A breaker stays closed because a small catch on its moulded trip bar blocks a latch. A slight turn of the bar must release it. Positions are from the bar's axis.

- Seat in the bar: a flat floor 0.4 mm below the axis, 8.2 mm wide, with a wall about 4.6 mm behind. A 2 mm rivet passes through at the axis, in a 2.2 mm hole.
- The latch is 2.5 mm thick. Its upright face stands 7 mm in front of the axis, and a ledge level with the floor leaves 0.7 mm of that face to engage.
- The latch presses backward with 75 N at rest and up to 135 N at closing.
- The catch must slide off with low, repeatable friction for the breaker's whole life.
- Greased, indoors.
- 30,000 a year.

The catch is a small strut: the latch presses its front end, and the wall behind takes the thrust. A flat plate does this, 11.5 × 8 mm and 1.5 mm thick. It reaches 4.5 mm behind the axis, so its rear edge meets the wall before the 2 mm rivet is loaded.

The front end lies 7 mm ahead of the axis. Rising 0.7 mm at that radius frees the latch after about 6° of turn. Pressure on the engaged strip is 135 / (0.7 × 2.5) = 77 MPa. That is modest, but the edge slides under it at every trip, so wear and friction decide the material.

It is blanked from 16MnCr5 and case hardened. The front end is left long in the blank and ground after hardening, which gives a smooth face at the right distance. The corners are rounded to 0.8 mm.

The model, in CadQuery:

```python
"""Catch. The origin lies on the seat's floor, 0.4 mm below the bar's axis; the front end points to -X."""

import cadquery as cq

CATCH_R = 7
LINK_T = 1.5

stock = 0
thickness = LINK_T

result = (
    cq.Workplane("XY", origin=(-CATCH_R - stock, -4, 0))
    .box(4.5 + CATCH_R + stock, 8, thickness, centered=False)
    .edges("|Z")
    .fillet(0.8)
    .faces(">Z")
    .workplane(origin=(0, 0, 0))
    .hole(2.1)
)
```
